This is the upper link of a drone's folding landing leg. Datum: the hip's axis, x outward, y up.

- Hip: a 5.95 mm pin between cheeks 20 mm apart, which also hold thin friction rings and springs.
- Knee: the same pin at (16, -55). The shin's two rails run outside the link, 16 mm apart.
- Brace: a 5.95 mm shaft at (17, -41).
- Buffer: rubber, 10 mm thick and 12 mm high, centred at y = -29 from x = 4 to 13. A 6 mm cross pin on the shin, at (15.5, -29), presses it inward as the knee gives 5 degrees.
- Folded, the leg has swung 62 degrees outward and up, and rests against a flat tube 12 mm above the hip.

A hard landing puts 78 N upward on the sole, 90 mm outside the hip. That makes about 220 N on the buffer and 190 N at the brace. Outdoor use; 600 a year.

Three parallel pivots and a pocket in one thick link suit milling: one set-up bores all three holes, so they stay parallel. 6061 is enough, as the loads are small.

- It is 15.6 mm thick, which leaves 0.2 mm to each of the shin's rails.
- The buffer's pocket goes right through and runs on outward to x = 21, so the cross pin passes through it with room to move. About 7 mm of metal stands behind the rubber to take the 220 N.
- From x = 10 outward a 9 mm slot makes the link a fork with two 3.3 mm cheeks. The knee's pin carries about 235 N on 6 x 6.6 mm, or 6 MPa.
- A window between hip and pocket takes out more metal.
- Part of the outer edge is straight and set at 62 degrees, so the folded leg lies flat on the tube instead of on a corner.

The slot is cut first, while the block is still solid and easy to hold.

CAD program (CadQuery, mm):

```python
"""Thigh. Its outer edge lies flat on the tube when the leg is folded."""

import math
import cadquery as cq

TUBE = 20
HIP_DROP = 22
KNEE = (16, -55)
BRACE_FOOT = (17, -41)
THIGH_WINDOW = [(11.5, -10.5, 4), (3, -15.5, 3.2)]
LEG_FOLD = 62
THIGH_W = 15.6
THIGH_FORK = (10, 9)  # its outer side is a fork: from, wide
PIVOT = 6
BUFFER_AT = (10, -29)
BUFFER_R = 6


def belt(wheels):
    """A wire like a belt laid anticlockwise round circles (x, y, radius); a negative radius lies outside."""
    runs = []
    for (x0, y0, r0), (x1, y1, r1) in zip(wheels, wheels[1:] + wheels[:1]):
        way = math.atan2(y1 - y0, x1 - x0) - math.asin((r1 - r0) / math.hypot(x1 - x0, y1 - y0))
        right = (math.sin(way), -math.cos(way))
        runs.append((
            (x0 + right[0] * r0, y0 + right[1] * r0),
            (x1 + right[0] * r1, y1 + right[1] * r1),
        ))
    wire = cq.Workplane("XY").moveTo(*runs[0][0])
    for (_, b), (c, _) in zip(runs, runs[1:] + runs[:1]):
        wire = wire.lineTo(*b).tangentArcPoint(c, relative=False)
    return wire.close()


def stop(along, r):
    """A wheel that touches the tube's underside when the leg is folded."""
    fold = math.radians(-LEG_FOLD)
    y = HIP_DROP - TUBE / 2 - r
    return (
        along * math.cos(fold) - y * math.sin(fold),
        along * math.sin(fold) + y * math.cos(fold),
        r,
    )


thigh = (
    belt([(0, 0, 6.4), (6, -21, 12), (*KNEE, 7), (19, -41, 7), stop(29, 6), stop(4, 4)])
    .extrude(THIGH_W / 2, both=True)
)

pivots = (
    cq.Workplane("XY")
    .pushPoints([(0, 0), KNEE, BRACE_FOOT])
    .circle(PIVOT / 2)
    .extrude(THIGH_W, both=True)
)
buffer_slot = (
    cq.Workplane("XY")
    .center(BUFFER_AT[0] + 2.5, BUFFER_AT[1])
    .slot2D(5 + 2 * BUFFER_R, 2 * BUFFER_R)
    .extrude(THIGH_W, both=True)
)
window = belt(THIGH_WINDOW).extrude(THIGH_W, both=True)
fork = (
    cq.Workplane("XY")
    .box(30 - THIGH_FORK[0], 80, THIGH_FORK[1])
    .translate(((THIGH_FORK[0] + 30) / 2, -30, 0))
)

result = thigh.cut(pivots).cut(buffer_slot).cut(window).cut(fork)
```
